This is the work surface of an L-shaped desk's return. One end meets the main top; a pedestal carries the other. Measure x from the main top's edge and y from the return's front edge, in mm.

- Main top: 25 thick. From below, its edge rises 6 upright, slopes back 15 at 45°, then steps up 4.
- The surfaces must meet flush, without a gap.
- Pedestal sides, 15 thick: centred on x = 647.5 and 1,022.5, from y = 25 to 560. Cam bolts at y = 95 and 490, dowels at 127 and 458.
- Rear panel: 8 mm dowels at x = 55, 277.5 and 500, y = 537.5.
- Tie-plate screws: (35, 38), (35, 62), (45, 460).
- Keyboard-slide screws: x = 39 and 619, y = 120 and 280.
- Cable clip: (295, 420).
- Overhang the pedestal by 15 to 40 on its free sides.
- Load 450 N; heated room; traditional look.
- 12,000 a year.

The difficult edge is the one at the main top. A square end would leave that top's bevel as an open trench 15 mm wide, so I cope the underside to the same profile and let this top lie on the bevel. It reaches 15 mm past the main top's edge and ends in a 4 mm lip against the step.

The board is 25 mm MDF, so the two surfaces come flush. MDF can be moulded and painted without edge strips. The three free edges repeat the main top's moulding, and the top overhangs the pedestal by 25 mm in front and 20 mm at the side and rear. That makes it 580 mm deep and 1,050 mm long beyond the joint.

Every fitting is bored from below. Dowel holes are 11 mm deep, cam-bolt pilots 12 mm and plate and hanger pilots 15 mm, so at least 10 mm of board stays under the working face.

The model, in CadQuery:

```python
"""Return top, the right way up. The origin is on its underside, 510 mm from the main top's edge and 290 mm from the front edge."""

import cadquery as cq

TOP_T, T = 25, 15
MAIN_W, MAIN_L, RETURN_W, RETURN_L = 750, 1680, 580, 1050
BEVEL = 15  # the moulding of tops, plinth caps and drawer fronts
TOP_NOSE = 6  # on the tops it ends in a step, which gives the cope a sound lip
LEDGE, FRONT_LEDGE = 20, 25  # the top stands out beyond the pedestal's panels
PEDESTAL_W = 390
LAP = 60  # the rear panel laps a panel under the main top
SHELF_W = 590
SHELF_D = 350
SHELF_GAP = 16
RETURN_D = RETURN_W - FRONT_LEDGE - LEDGE
FRONT_X, FRONT_Y, REAR_Y = MAIN_W - FRONT_LEDGE, MAIN_L - RETURN_W + FRONT_LEDGE, MAIN_L - LEDGE
RETURN_X = MAIN_W + RETURN_L - LEDGE - PEDESTAL_W
SCREEN_L = RETURN_X - FRONT_X + LAP
GRID = 32
JOINT_IN = 70
DOWEL_D = 8
DOWEL_OUT = 10
PILOT = {4.2: 3, 4.8: 3.5, 5: 3.5}  # drill for each screw size
LONG_SCREW = (5, 50)
BRACKET_SCREW = (4.2, 13)
WIDE_SCREW = (4.8, 16)
FACE_DEEP = 12  # blind holes in the face of a carcass panel
PLATE_IN = (50, 460)
WIDE_PLATE = [(x, y) for x in (-35, 35) for y in (-12, 12)]
NARROW_PLATE = [(-45, 0), (-20, 0), (45, 0)]
SLIDE_W = 13
HANGER_AT = 80
HANGER_REACH = 18
HANGER_T = 2


def both(x):
    return -x, x


# Places on the underside, in the plan of the whole desk: there the main top's edge is at x = 750, the return's front edge at y = 1100
PANEL_XS = [RETURN_X + PEDESTAL_W / 2 + x for x in both((PEDESTAL_W - T) / 2)]
PANEL_Y = FRONT_Y + RETURN_D / 2
CAMS = [(x, PANEL_Y + y) for x in PANEL_XS for y in both(RETURN_D / 2 - JOINT_IN)]
DOWELS = [(x, PANEL_Y + y) for x in PANEL_XS for y in both(RETURN_D / 2 - JOINT_IN - GRID)]
SCREEN_DOWELS = [(RETURN_X - SCREEN_L / 2 + x, REAR_Y - 1.5 * T)
                 for x in (*both(SCREEN_L / 2 - 2 * JOINT_IN), 0)]
RETURN_PLATE_SEATS = [(MAIN_W + x, MAIN_L - RETURN_W + at + y)
                      for at, plate in zip(PLATE_IN, (WIDE_PLATE, NARROW_PLATE))
                      for x, y in plate if x > 0]
SHELF_X, SHELF_Y = RETURN_X - SHELF_GAP - SHELF_W / 2, FRONT_Y + SHELF_D / 2
HANGER_SEATS = [(SHELF_X + x, SHELF_Y + y)
                for x in both(SHELF_W / 2 + SLIDE_W - HANGER_REACH) for y in both(HANGER_AT)]
CLIP = (MAIN_W + SHELF_W / 2, REAR_Y - 2 * JOINT_IN)


def holes(seats, d, depth):
    """Drills that rise into the top from its underside."""
    origin = (BEVEL - MAIN_W - RETURN_L / 2, RETURN_W / 2 - MAIN_L, 0)
    return cq.Workplane("XY", origin=origin).pushPoints(seats).circle(d / 2).extrude(depth)


def moulded_board(length, width, thick, nose):
    base = (True, True, False)
    return (
        cq.Workplane("XY")
        .box(length, width, nose + BEVEL, centered=base)
        .faces(">Z").edges().chamfer(BEVEL)
        .union(cq.Workplane("XY").box(length - 2 * BEVEL, width - 2 * BEVEL, thick, centered=base))
    )


seam, b = BEVEL - RETURN_L / 2, BEVEL
cope = (  # coped over the main top's moulding
    cq.Workplane("XZ", origin=(seam, 0, 0))
    .polyline([(0, 0), (0, TOP_NOSE), (-b, TOP_NOSE + b), (-b, TOP_T), (-2 * b, TOP_T), (-2 * b, 0)])
    .close()
    .extrude(RETURN_W, both=True)
)

top = (
    moulded_board(RETURN_L + 2 * b, RETURN_W, TOP_T, TOP_NOSE)
    .cut(cope)
    .cut(holes(CAMS, PILOT[LONG_SCREW[0]], FACE_DEEP))
    .cut(holes(DOWELS + SCREEN_DOWELS, DOWEL_D, DOWEL_OUT + 1))
    .cut(holes(RETURN_PLATE_SEATS + HANGER_SEATS, PILOT[WIDE_SCREW[0]], WIDE_SCREW[1] - HANGER_T + 1))
    .cut(holes([CLIP], PILOT[BRACKET_SCREW[0]], FACE_DEEP))
)

result = top
```
